Design the sheet for a servo motor's stator core. 136 of them make a stack 68 mm long, so we need 680,000 a year.

On the motor's axis, the core shrinks into an aluminium bore of 50.00 whose wall is only 1.7 thick in places; the fit must stay light. Retaining compound bonds the core there as well, since the aluminium grows away from it when hot. A 2 mm dowel stands 0.7 into that bore at the bottom and has to fix the core's angle. The rotor is 26.0 across and needs 0.5 of air all round.

The winding has three phases, four poles and six coils, with one coil side to a slot. Each side is 71 wires of 0.45, plus film insulation, and the wires are drawn in through the slot mouths. When cold, the magnets send about 0.8 mWb through each pole, and the field changes at 200 Hz.

Six coils with two sides each make 12 slots. The sheet is 0.5 mm M400-50A, punched in a progressive die, which the quantity easily carries.

The outside is 50.05, for 0.05 of interference; the bore is 27.

Teeth are 3.4 wide with parallel sides, so the flux stays even along them. The middle tooth of a pole takes about half its flux: 0.0004 / (0.0034 x 0.068) = 1.7 T, near saturation, so I go no narrower. The ring behind the slots is 4.2 wide and carries half a pole's flux, 1.4 T.

That leaves slots of about 31 mm² with round floors, where film lies without a crease. The 71 wires hold 11.3 mm² of copper. The mouth is 1.8 wide and passes a 0.45 wire easily.

The notch for the dowel is 2.1 wide and 1 deep. It sits behind a tooth, where the ring has most iron.

The part in CadQuery (millimetres):

```python
"""Stator lamination."""

from math import cos, radians, sin, tan
import cadquery as cq

SHRINK_FIT = 0.05               # interference of the stator in the body: light, for the bore's thin wall; bonded, against heat and the die's scatter
STATOR_D = 50
PIN_D = 2
SHEET_T = 0.5
STATOR_BORE = 27
SLOTS = 12
SLOT_PITCH = 360 / SLOTS
FIRST_SLOT = SLOT_PITCH / 2
TOOTH_W, SLOT_MOUTH = 3.4, 1.8
SLOT_TOP, SLOT_FLOOR, SLOT_TOP_R = 14.4, 20.8, 0.3
NOTCH_W, NOTCH_DEPTH, NOTCH_R = PIN_D + 0.1, 1, 0.25   # behind a tooth; it clocks the sheets in the stack, and the stack in the body
FLANK = radians(SLOT_PITCH / 2)
SLOT_R = (SLOT_FLOOR * sin(FLANK) - TOOTH_W / 2) / (1 + sin(FLANK))   # the round floor meets both flanks


def flank_point(x):
    """On the upper flank of a slot that lies along +X between teeth with parallel sides."""
    return x, x * tan(FLANK) - TOOTH_W / 2 / cos(FLANK)


def slot_shape(top):
    (x0, y0), (x1, y1) = flank_point(top), flank_point(SLOT_FLOOR - SLOT_R - SLOT_R * sin(FLANK))
    return (
        cq.Workplane("XY")
        .moveTo(x1, y1)
        .lineTo(x0, y0)
        .lineTo(x0, -y0)
        .lineTo(x1, -y1)
        .threePointArc((SLOT_FLOOR, 0), (x1, y1))
        .close()
        .extrude(SHEET_T)
    )


def slot_with_mouth():
    mouth = (
        cq.Workplane("XY")
        .center(STATOR_BORE / 2, 0)
        .rect(2 * (SLOT_TOP - STATOR_BORE / 2), SLOT_MOUTH)
        .extrude(SHEET_T)
    )
    return slot_shape(SLOT_TOP).edges("|Z").edges("<X").fillet(SLOT_TOP_R).union(mouth)


def stator_notch():
    return (
        cq.Workplane("XY")
        .center(0, -STATOR_D / 2)
        .rect(NOTCH_W, 2 * NOTCH_DEPTH)
        .extrude(SHEET_T)
        .edges("|Z")
        .fillet(NOTCH_R)
    )


notch, slot = stator_notch(), slot_with_mouth()
sheet = (
    cq.Workplane("XY")
    .circle((STATOR_D + SHRINK_FIT) / 2)
    .circle(STATOR_BORE / 2)
    .extrude(SHEET_T)
    .cut(notch)
)
for i in range(SLOTS):
    sheet = sheet.cut(slot.rotate((0, 0, 0), (0, 0, 1), FIRST_SLOT + i * SLOT_PITCH))

result = sheet
```
